In our laboratory vacuum oven the shelves get much of their heat by conduction from the side walls. One of these parts on each wall carries the shelves' runners, passes on the heat and stops the shelves at the rear. The same part should fit left and right.

Depths count from the door's sealing plane, heights from the stud line. Two M5 studs stand on the flat steel wall, at depths of 62 and 214 mm. They are 10 mm long, with a foot 6.5 mm wide and 0.8 mm high. Knurled nuts, 20 mm in diameter, go on by hand.

Four aluminium runners, 6 mm square and 248 mm long, start at a depth of 15 mm. They lie in pairs between 36 and 50.5 mm above and below the stud line. A shelf's rear face must stop at 266 mm; it ends 11 mm from the wall. The back wall is at 292 mm.

Each side carries about 50 N, at up to 200 °C under vacuum, and is taken out and wiped with alcohol. Make 1,600 a year.

Under vacuum hardly any air carries heat, so the rack must lie flat on the wall and conduct well. I make it a plate of 2 mm aluminium 5052, which conducts several times better than stainless and can be welded to the runners. It stays bare, as a coating could give off gas.

The plate is 256 mm long and 150 mm high, more than the runners need, to touch more of the wall. Its two holes are 7 mm, so they pass over the studs' 6.5 mm feet. A hole for the M5 thread alone would hold the plate 0.8 mm off the wall and spoil the contact.

At the rear the plate is bent into a flange that reaches 20 mm from the wall. It overlaps the shelf's rear face by up to 9 mm. Holes and runners are symmetrical about the stud line, so the same rack, turned over, fits the opposite wall. The front corners have a radius of 8 mm.

Laser cutting and one bend suit 1,600 a year.

The model, in FreeCAD:

```python
"""Shelf rack. One on each side wall, x = 0; the door's sealing plane is y = 8, and the stud line z = 0. It hangs on two pins, whose knurled nuts clamp it to the heated wall; the rear flange stops the shelves"""

import math

import FreeCAD as App
import Part
from FreeCAD import Vector

RIGHT = Vector(1, 0, 0)
SHELF_Y = 20
SHELF_DEPTH = 254
RACK_H, RACK_T, RACK_Y, RACK_STOP, RACK_R = 150, 2, 20, 20, 8
RACK_PINS_Y = (70, 222)
RACK_HOLE = 7


def bent(width, start, rear, thickness, radius, z):
    """The section of a sheet with one square bend: its outer faces lie on x = 0 and y = rear."""
    outer = radius + thickness
    centre = Vector(-outer, rear - outer, z)
    diagonal = Vector(math.sqrt(0.5), math.sqrt(0.5), 0)
    a = Vector(0, start, z)
    b = Vector(0, rear - outer, z)
    c = Vector(-outer, rear, z)
    d = Vector(-width, rear, z)
    e = Vector(-width, rear - thickness, z)
    f = Vector(-outer, rear - thickness, z)
    g = Vector(-thickness, rear - outer, z)
    h = Vector(-thickness, start, z)
    edges = [
        Part.LineSegment(a, b).toShape(),
        Part.Arc(b, centre + diagonal * outer, c).toShape(),
        Part.LineSegment(c, d).toShape(),
        Part.LineSegment(d, e).toShape(),
        Part.LineSegment(e, f).toShape(),
        Part.Arc(f, centre + diagonal * radius, g).toShape(),
        Part.LineSegment(g, h).toShape(),
        Part.LineSegment(h, a).toShape(),
    ]
    return Part.Face(Part.Wire(edges))


rear = SHELF_Y + SHELF_DEPTH + RACK_T
part = bent(RACK_STOP, RACK_Y, rear, RACK_T, RACK_T, -RACK_H / 2).extrude(Vector(0, 0, RACK_H))

corners = [
    e for e in part.Edges
    if abs(e.CenterOfMass.y - RACK_Y) < 1e-4 and abs(abs(e.CenterOfMass.z) - RACK_H / 2) < 1e-4
]
part = part.makeFillet(RACK_R, corners)

for y in RACK_PINS_Y:
    part = part.cut(Part.makeCylinder(RACK_HOLE / 2, RACK_T + 2, Vector(-RACK_T - 1, y, 0), RIGHT))

result = part
Part.show(result)
```
